A small gear chamber in a robot's wrist is full of grease, and the welding cable runs just behind its floor. The floor has a hole for a shaft bearing; this part carries the bearing and closes the hole.

Take the chamber's floor as zero. The chamber is 40 mm across. The hole is 37 H7 and 6 mm deep, and opens into the cable's space, where at most 2 mm may stand out. The bearing is a 626, 19 mm outside and 6 mm wide. It sits from 1.5 mm above the floor to 4.5 mm below it. At its upper side the shaft has a shoulder, and a second bearing further up holds the shaft lengthwise.

The radial load is up to 130 N at 730 rpm. Assembly is from the chamber's side, and there is no room for screws. One per robot, 2,000 a year.

Bearing seat, spigot and seal groove share one axis, so this is a turned piece. At 130 N aluminium 6061 is strong enough, and it saves weight at the end of the arm.

It is a closed cup. A spigot of 36.98 mm fits the hole, and a rim of 39.8 mm, 1.5 thick, rests on the chamber's floor. The cup can't fall through, and the shaft's shoulder keeps it from coming back by way of the bearing. No screws are needed.

The bearing seat is 6.1 mm deep, so the outer ring has 0.1 mm of end play and doesn't fight the bearing that locates the shaft. A relief 14 mm across goes half a millimetre deeper and keeps the inner ring free. Below it 1.9 mm of metal closes the cup, which stands out by 1 mm.

Grease is held by an O-ring of 1.5 mm cord. Its groove is 34.6 mm across, which leaves 1.2 mm and squeezes the cord by a fifth.

The part in CadQuery (millimetres):

```python
"""Bearing cap. Z points up into the chamber, whose floor lies at z = 26; CHAMBER_FLOOR counts the other way."""

import cadquery as cq

LEAD_IN = 0.5
CHEEK_INNER = 20
CHAMBER_D = 40
CHAMBER_FLOOR = -26
TAIL_BEARING = (6, 19, 6, 10.2)
TAIL_LEVEL = 21.5
TAIL_SHOULDER = TAIL_LEVEL + TAIL_BEARING[2]
CAP_GROOVE = (34.6, 22, 24)
WRIST_TAIL_SEAT_D = 37
BEARING_CAP = [(0, CHEEK_INNER - 1), (WRIST_TAIL_SEAT_D - 2, CHEEK_INNER - 1), (WRIST_TAIL_SEAT_D - 0.02, CHEEK_INNER), (WRIST_TAIL_SEAT_D - 0.02, -CHAMBER_FLOOR),
               (CHAMBER_D - 0.2, -CHAMBER_FLOOR), (CHAMBER_D - 0.2, TAIL_SHOULDER), (0, TAIL_SHOULDER)]
CAP_RELIEF_D = 14

groove_d, groove_start, groove_end = CAP_GROOVE
groove = (
    cq.Workplane("XY", origin=(0, 0, groove_start))
    .circle(CHAMBER_D / 2)
    .circle(groove_d / 2)
    .extrude(groove_end - groove_start)
)

cap = (
    cq.Workplane("XZ")
    .polyline([(d / 2, z) for d, z in BEARING_CAP])
    .close()
    .revolve(360, (0, 0), (0, 1))
    .cut(groove)
    .faces(">Z")
    .workplane()
    .cboreHole(CAP_RELIEF_D, TAIL_BEARING[1], TAIL_BEARING[2] + 0.1, depth=TAIL_BEARING[2] + 0.6)
    .faces(">Z")
    .edges(cq.selectors.RadiusNthSelector(0))
    .chamfer(LEAD_IN)
)

result = cap
```
